- Holds a thin plastic front cover to the steel side plates of a driverless truck, at one of four screws.
- Datum: the screw's axis at the cover's inner face.
- The cover is 3 mm thick with a 6.6 mm hole. Its side leans inward by 3 degrees towards the front. Its rear edge stops 3 mm ahead of the side plate's front edge.
- The side plate is 8 mm thick. Its front edge is 35.8 mm behind the datum, and its outer face lies 4.7 mm outboard of the datum.
- The screw is an M6 x 12 with a 1.6 mm washer, driven from outside. Nobody can reach behind to hold a nut.
- Load: a person leaning on the cover, 200 N inward at one screw.
- The cover slides on from the front and comes off for service.
- Quantity: 1,200 a year.

With no access from behind, the thread has to be in the part itself. The screw leaves 12 - 1.6 - 3 = 7.4 mm for it, so an 8 mm plate takes the whole length and gives more than one diameter of thread.

The lug is a flat piece of S235, 54 x 40 mm, laser-cut and tapped M6. Its rear edge stops 0.1 to 0.4 mm short of the side plate's front edge and is welded there. Set parallel to the cover, it leans by the same 3 degrees, so the cover lies flat on it. The two 8 mm edges still overlap by about 5 mm at the weld.

A 200 N push, 36 mm from the weld, gives 7 N m on a 40 x 8 section: 17 MPa in the lug. The weld is the weaker place, and needs a 2.5 mm fillet along both faces: 5 mm apart, they carry 1.4 kN each on 1.75 x 40 mm, or 20 MPa. One alone would see about 350 MPa and yield. The outer fillet has to stay inside the 3 mm seam, or the cover's edge lands on it. The front corners have an 8 mm radius.

The part in CadQuery (millimetres):

```python
"""Cover lug. The origin is on the screw's axis at mid-thickness, 4 mm inboard of the cover's inner face; +X points to the rear."""

import cadquery as cq

WALL = 8
SEAM_GAP = 3
LUG_X = -33
LUG_L = 54
LUG_H = 40

result = (
    cq.Workplane("XY")
    .moveTo(SEAM_GAP - LUG_X - 0.5 - LUG_L / 2, 0)
    .rect(LUG_L, LUG_H)
    .moveTo(0, 0)
    .circle(6 / 2)
    .extrude(WALL / 2, both=True)
    .faces("<X")
    .edges("|Z")
    .fillet(8)
)
```
